Please draw a small support that holds a harness clamp above a flat base. Each robot has two: one on a machined pad in the arm, one on the floor plate in the pedestal, so 400 a year.

The harness runs level, 42 mm above the base. Take the point on the base under the harness's line, 0.95 mm behind the clamp's mounting face, as the origin. The base has two M3 threads 12 mm either side of the harness's line and 14 mm behind that face. The clamp's lower half is 46 mm wide and bolts on with two M3 screws, parallel to the harness, 10 mm either side of it and 18 mm below its centre. The clamp's rubber has a 30 mm lip that pokes back past the mounting face. The harness gets laid in from above. It hangs slack, so the forces are small, but it twists back and forth all day.

One bend does the job: a foot on the base and an upright for the clamp. Laser-cut DC01, 1.9 mm thick, needs no tool and is stiff enough for a slack harness.

The upright ends at 42 mm, level with the harness's centre. A half-round notch of 32 mm in its top edge clears the rubber's 30 mm lip by 1 mm and leaves the top open, so the harness drops in.

The clamp's two M3 screws go into threads tapped straight through the sheet, nearly four turns each, which saves nuts where fingers barely reach. About 3 mm of steel remains between notch and thread.

The bracket is 48 mm wide, just over the clamp's 46. The foot is 23 mm long and has two 3.4 mm holes, far enough from the bend for the screw heads to lie flat. The inside bend radius equals the sheet's thickness.

CAD program (FreeCAD, mm):

```python
"""Harness bracket. The base is at z = 0 and the harness runs along x; x = 0 is the middle of the upright's sheet, so the clamp's mounting face is at x = 0.95."""

import FreeCAD as App
import Part
from FreeCAD import Vector
import math

CLEAR = {3: 3.4, 4: 4.5, 5: 5.5, 6: 6.6, 8: 9, 12: 14}
SHEET = 1.9
SHOULDER_HUB = 16
SHOULDER_FACE = 370
GROMMET_HOLE = 32
SADDLE_SCREWS = [(-10, -18), (10, -18)]
HUB_INSIDE = SHOULDER_FACE + SHOULDER_HUB
BRACKET_WIDTH = 48
BRACKET_FOOT = 22
BRACKET_SCREWS = [(-13, -12), (-13, 12)]
HARNESS_Z = 428


def rounds(points, d, z0, z1):
    """Round bosses or bores from z0 to z1."""
    return [Part.makeCylinder(d / 2, z1 - z0, Vector(x, y, z0)) for x, y in points]


def drill(places, d, depth):
    """Holes into the upright from its outer face."""
    return [Part.makeCylinder(d / 2, depth, place, Vector(-1, 0, 0)) for place in places]


def angle_section(toe, back, top, thick):
    """An L of bent sheet in x and z: its foot runs from x = toe to the upright, whose outer face is at x = back."""
    bend_x, bend_z = back - 2 * thick, 2 * thick

    def bend(radius):
        leg = radius * math.sqrt(0.5)
        return (
            Vector(bend_x, 0, bend_z - radius),
            Vector(bend_x + leg, 0, bend_z - leg),
            Vector(bend_x + radius, 0, bend_z),
        )

    outer = bend(2 * thick)
    inner = bend(thick)
    foot = Vector(toe, 0, 0)
    foot_top = Vector(toe, 0, thick)
    upright = Vector(back, 0, top)
    upright_inside = Vector(back - thick, 0, top)
    edges = [
        Part.LineSegment(foot, outer[0]).toShape(),
        Part.Arc(*outer).toShape(),
        Part.LineSegment(outer[2], upright).toShape(),
        Part.LineSegment(upright, upright_inside).toShape(),
        Part.LineSegment(upright_inside, inner[2]).toShape(),
        Part.Arc(inner[2], inner[1], inner[0]).toShape(),
        Part.LineSegment(inner[0], foot_top).toShape(),
        Part.LineSegment(foot_top, foot).toShape(),
    ]
    return Part.Face(Part.Wire(edges))


BRACKET_EYE = HARNESS_Z - HUB_INSIDE
BRACKET_GRIP = Vector(SHEET / 2, 0, BRACKET_EYE)
# saddle screws, M3 tapped through
BRACKET_TAPS = [BRACKET_GRIP + Vector(0, y, z) for y, z in SADDLE_SCREWS]

section = angle_section(-BRACKET_FOOT, SHEET / 2, BRACKET_EYE, SHEET)
bracket = section.translated(Vector(0, BRACKET_WIDTH / 2, 0)).extrude(Vector(0, -BRACKET_WIDTH, 0))
bracket = bracket.cut(
    rounds(BRACKET_SCREWS, CLEAR[3], 0, SHEET)
    + drill([BRACKET_GRIP], GROMMET_HOLE, SHEET)
    + drill(BRACKET_TAPS, 3, SHEET)
)

result = bracket.removeSplitter()
Part.show(result)
```
